- Closes the gear train of an exoskeleton joint and holds the shafts' outer bearings, the motor and the electronics.
- Datum: output axis, joint plate's face; y up the limb, z outward.
- Bearings: 32 x 8 at y = 0 and 19 x 6 at y = 39.2, both from z = 23.5; 7 x 3 at y = 69.8 from z = 4.5.
- Motor at y = 96.8: pilot 16, three M3 on 22.
- Gears: 68.3 mm across up to z = 23 at y = 0; 46 mm up to z = 4 at y = 69.8. Pinions: 13.3 mm up to z = 23 at y = 39.2; 10 mm up to z = 4.3 at y = 96.8, put in with the motor.
- The plate offers M4 threads at (±32, 32.5) and (±21, 117), and 3 mm pins at (32, 40) and (-21.5, 109).
- The output link, 24 mm wide, swings below at z = 1.3-7.3. It must stop 110.7° from straight down.
- A gear shield on the plate closes the hood's mouth above the link: 69.4 mm across, z = 7.6-8.6.
- At the knee, the fork of the length slide runs beside the case: legs at x = ±27 to ±39, z = 0-12, down to y = 44 at its stop. The plate's rib between them starts at y = 125.
- Driver board: M2.5 on 38 x 46 about y = 46, z = 33. Encoder: M2.5, 43 mm apart at y = 0, z = 33.
- Load: 2.45 kN on the largest bearing.
- 200 a year, light, greased.

The seats set the gear centres, so they must share one set-up. I mill the case from 6061 plate, with all bearing seats and dowel holes cut in the first holding. The motor's pilot sets the last gear centre but opens on the other side, so the second holding is located from the dowel holes, to 0.03 mm. That takes up 0.02 of the 0.04 mm backlash there. A casting would need the same machining, plus a tool.

The case has two levels. Over the motor and first wheel it is 8.5 mm high, with a 4 mm floor that the motor screws to from inside. Over the output gear a round hood, 74 mm across, rises to z = 25. Its 70 mm room leaves a 2 mm wall and 0.85 mm round the teeth. Bosses carry the roof up round the bearings, where the 2.45 kN arrives.

The hood starts at z = 7.6, so the link passes under it with 0.3 mm to spare. Above the axis the low part ends in slanted flats that stop the link's flank squarely at 110.7°. Four posts reach z = 33 for the driver board, and two lobes of the bearing boss hold the encoder.

The step below the 53 mm neck is too high as drawn. It lies at y = 44, where the knee's fork has its stop, and its 3.5 mm fillets catch the fork's corners, rounded to 2 mm, 0.4 mm before that. `CASE_FOOT` must come down to 43. That clears the corners by 0.4 mm and leaves 1.5 mm of metal beside the dowel hole.

CAD program (FreeCAD, mm):

```python
"""Gear case."""

import math
import FreeCAD as App
import Part
from FreeCAD import Vector

UP = Vector(0, 0, 1)
DOWN = Vector(0, 0, -1)
PITCH = {2: 0.4, 2.5: 0.45, 3: 0.5, 4: 0.7, 5: 0.8, 6: 1, 8: 1.25, 10: 1.5}
CLEAR = {2.5: 2.9, 3: 3.4, 4: 4.5, 5: 5.5, 6: 6.6}
LEAD = 0.4  # lead-in of seats and journals
SLIP_HOLE = {3: 3.02, 4: 4.02, 5: 5.05}
SEAT_TIGHT = {"16002": 0.02, "626": 0.015, "684": 0.006, "683": 0.006}  # N7, and K7 for the miniature bearings


def both(*spots):
    """The spots and their mirror images across X."""
    return [(side * x, *rest) for x, *rest in spots for side in (1, -1)]


def circle(diameter, count, first=0):
    return [(diameter / 2 * math.cos(a), diameter / 2 * math.sin(a)) for a in (math.radians(first + 360 * k / count) for k in range(count))]


KNEE_FLEX = 110
MOTOR_PINION, FIRST_WHEEL = (0.5, 18, 0), (0.5, 90, 0)
FIRST_PINION, SECOND_WHEEL = (0.6, 17, 0), (0.6, 85, 0)
SECOND_PINION, OUTPUT_GEAR = (0.8, 14, 0.3), (0.8, 84, -0.3)
SECOND_Y = OUTPUT_GEAR[0] * (OUTPUT_GEAR[1] + SECOND_PINION[1]) / 2
FIRST_Y = SECOND_Y + SECOND_WHEEL[0] * (SECOND_WHEEL[1] + FIRST_PINION[1]) / 2
MOTOR_Y = FIRST_Y + FIRST_WHEEL[0] * (FIRST_WHEEL[1] + MOTOR_PINION[1]) / 2
BEARINGS = {"16002": (15, 20.4, 32, 8), "626": (6, 10.2, 19, 6), "684": (4, 5.6, 9, 4), "683": (3, 4.3, 7, 3)}  # bore, inner ring, outside, width
LINK_Z = 1.3
LINK_T = 6
LINK_HALF = 12
FLANGE_Z = LINK_Z + LINK_T
SHIELD_GAP = 0.3
CASE_R, CASE_NECK, CASE_FOOT, CASE_END = 37, 26.5, 44, 122.5
CASE_CEILING, MOTOR_Z, SKIRT_Z, HOOD_CEILING, HOOD_Z, SECOND_BOSS_Z, BOSS_Z = 4.5, 8.5, FLANGE_Z + SHIELD_GAP, 23.5, 25, 30.5, 33
CASE_SCREWS, CASE_DOWELS = both((32, 32.5), (21, 117)), [(32, 40), (-21.5, 109)]
MOTOR_PILOT = 16
MOTOR_SCREWS = circle(22, 3, 90)
DRIVER_Z = BOSS_Z
DRIVER_Y = 46
DRIVER_HOLES = both((19, -23), (19, 23))
DRIVER_SCREWS = [(x, y + DRIVER_Y) for x, y in DRIVER_HOLES]
ENCODER_SCREWS = both((21.5, 0))
FLEX_STOP = KNEE_FLEX + 0.7


def fillet_runs(corners):
    """Lines (start, end) and arcs (start, middle, end) through corners (x, y) or (x, y, radius)."""
    points, turns = [Vector(c[0], c[1], 0) for c in corners], []
    for k, (corner, here) in enumerate(zip(corners, points)):
        if len(corner) < 3:
            turns.append((here,))
            continue
        back, ahead = (points[k - 1] - here).normalize(), (points[(k + 1) % len(points)] - here).normalize()
        half, radius = back.getAngle(ahead) / 2, corner[2]
        reach = radius / math.tan(half)
        turns.append((here + back * reach, here + (back + ahead).normalize() * (radius / math.sin(half) - radius), here + ahead * reach))
    runs = []
    for k, turn in enumerate(turns):
        if len(turn) == 3:
            runs.append(turn)
        following = turns[(k + 1) % len(turns)][0]
        if (following - turn[-1]).Length > 1e-6:
            runs.append((turn[-1], following))
    return runs


def edges_of(runs):
    return [Part.LineSegment(*run).toShape() if len(run) == 2 else Part.Arc(*run).toShape() for run in runs]


def symmetric(half):
    """Corners of an outline from those of its +X half, bottom to top."""
    return [*half, *((-x, *rest) for x, *rest in reversed(half) if x)]


def prism(runs, z0, z1):
    """Extrudes a closed run of lines and arcs between two heights."""
    face = Part.Face(Part.Wire(edges_of(runs)))
    return face.extrude(Vector(0, 0, z1 - z0)).translated(Vector(0, 0, z0))


def layer(corners, z0, z1):
    """Extrudes an outline between two heights."""
    return prism(fillet_runs(corners), z0, z1)


def rounds(spots, diameter, z0, z1):
    """Round bosses or wells between two heights."""
    return [Part.makeCylinder(diameter / 2, z1 - z0, Vector(x, y, z0)) for x, y in spots]


def on(spots, z):
    return [(x, y, z) for x, y in spots]


def bore(points, face, *steps, lead=0):
    """Stepped holes into a face that looks along `face`: steps of (diameter, depth), and a 45 degree lead-in."""
    profile, top = [(0, 0)], 0
    for diameter, depth in steps:
        profile += [(diameter / 2 + lead, 0), (diameter / 2, -lead)] if lead and not top else [(diameter / 2, -top)]
        profile.append((diameter / 2, -depth))
        top = depth
    section = Part.Face(Part.makePolygon([Vector(r, 0, z) for r, z in [*profile, (0, -top), (0, 0)]]))
    drill = section.revolve(Vector(0, 0, 0), Vector(0, 0, 1), 360)
    turn = App.Rotation(Vector(0, 0, 1), face)
    return [drill.transformed(App.Placement(Vector(*point), turn).toMatrix()) for point in points]


def tapped(points, face, size, depth, blind=False):
    """Tapped holes; the core hole of a blind one goes three pitches on."""
    return bore(points, face, (size, depth), *([(size - PITCH[size], depth + 3 * PITCH[size])] if blind else []))


def countersunk(points, face, size, through):
    """For ISO 10642 heads, 2.24 d across."""
    return bore(points, face, (CLEAR[size], through), lead=(2.24 * size - CLEAR[size]) / 2)


def tip_diameter(gear):
    module, count, shift = gear
    return module * (count + 2 + 2 * shift)


def seat_of(bearing):
    return round(BEARINGS[bearing][2] - SEAT_TIGHT[bearing], 3)


def bearing_seat(spot, z, face, bearing, shoulder, through):
    """A seat as deep as the bearing is wide, and a relief behind it so that the shoulder touches the outer ring only."""
    outside, width = BEARINGS[bearing][2:]
    return bore(on([spot], z), face, (seat_of(bearing), width), (outside - 2 * shoulder, through), lead=LEAD)


GEAR_ROOM = tip_diameter(OUTPUT_GEAR) + 1.7


def flexion_land(x):
    """The point at x of the face on which the link's flank lands at the end of flexion."""
    slope = math.radians(FLEX_STOP - 90)
    return (x, (LINK_HALF + x * math.sin(slope)) / math.cos(slope))


tower = DRIVER_SCREWS[-1][1] + 4.5
case = layer(symmetric([flexion_land(25), flexion_land(CASE_R), (CASE_R, CASE_FOOT, 3), (CASE_NECK, CASE_FOOT, 3.5), (CASE_NECK, CASE_END, 5)]), 0, MOTOR_Z)

hood = Part.makeCylinder(CASE_R, HOOD_Z - SKIRT_Z, Vector(0, 0, SKIRT_Z))
hood = hood.fuse(layer(symmetric([(23.5, 0), (23.5, tower, 4), (14.5, tower, 4), (14.5, 54, 4)]), SKIRT_Z, HOOD_Z)).removeSplitter()
hood = hood.makeFillet(3.5, [e for e in hood.Edges if e.BoundBox.ZLength > 1 and 20 < e.CenterOfMass.y < 40])

reach = ENCODER_SCREWS[0][0]
slot = prism([
    (Vector(-reach, -4, 0), Vector(reach, -4, 0)),
    (Vector(reach, -4, 0), Vector(reach + 4, 0, 0), Vector(reach, 4, 0)),
    (Vector(reach, 4, 0), Vector(-reach, 4, 0)),
    (Vector(-reach, 4, 0), Vector(-reach - 4, 0, 0), Vector(-reach, -4, 0)),
], HOOD_Z, BOSS_Z)
boss = Part.makeCylinder(BEARINGS["16002"][2] / 2 + 2.5, BOSS_Z - HOOD_Z, Vector(0, 0, HOOD_Z))
boss = boss.fuse(slot).removeSplitter()
boss = boss.makeFillet(3.2, [e for e in boss.Edges if e.BoundBox.ZLength > 1 and 1 < abs(e.CenterOfMass.x) < reach - 1])

for solid in [
    hood,
    boss,
    *rounds([(0, SECOND_Y)], 25, HOOD_Z, SECOND_BOSS_Z),
    *rounds(DRIVER_SCREWS, 7, HOOD_Z, DRIVER_Z),
]:
    case = case.fuse(solid)
case = case.removeSplitter()

# gear rooms
for room in [
    *rounds([(0, 0)], GEAR_ROOM, 0, HOOD_CEILING),
    *rounds([(0, SECOND_Y)], 21, 0, HOOD_CEILING),
    *rounds([(0, FIRST_Y)], tip_diameter(FIRST_WHEEL) + 1.6, 0, CASE_CEILING),
    *rounds([(0, MOTOR_Y)], 31, 0, CASE_CEILING),
]:
    case = case.cut(room)
case = case.removeSplitter()

holes = [
    *bearing_seat((0, 0), HOOD_CEILING, DOWN, "16002", 1.5, BOSS_Z - HOOD_CEILING),
    *bearing_seat((0, SECOND_Y), HOOD_CEILING, DOWN, "626", 2, SECOND_BOSS_Z - HOOD_CEILING),
    *bearing_seat((0, FIRST_Y), CASE_CEILING, DOWN, "683", 0.75, MOTOR_Z - CASE_CEILING),
    # motor face: pilot 16, three M3 on 22
    *bore([(0, MOTOR_Y, MOTOR_Z)], UP, (MOTOR_PILOT, 1.5), (11, MOTOR_Z - CASE_CEILING), lead=0.3),
    *countersunk([(x, y + MOTOR_Y, CASE_CEILING) for x, y in MOTOR_SCREWS], DOWN, 3, MOTOR_Z - CASE_CEILING),
    *bore(on(CASE_SCREWS, MOTOR_Z), UP, (CLEAR[4], MOTOR_Z)),
    *bore(on(CASE_DOWELS, 0), DOWN, (SLIP_HOLE[3], MOTOR_Z), lead=LEAD),
    *tapped(on(DRIVER_SCREWS, DRIVER_Z), UP, 2.5, 5, blind=True),
    *tapped(on(ENCODER_SCREWS, BOSS_Z), UP, 2.5, BOSS_Z - HOOD_CEILING),
]
for hole in holes:
    case = case.cut(hole)

result = case.removeSplitter()
Part.show(result)
```
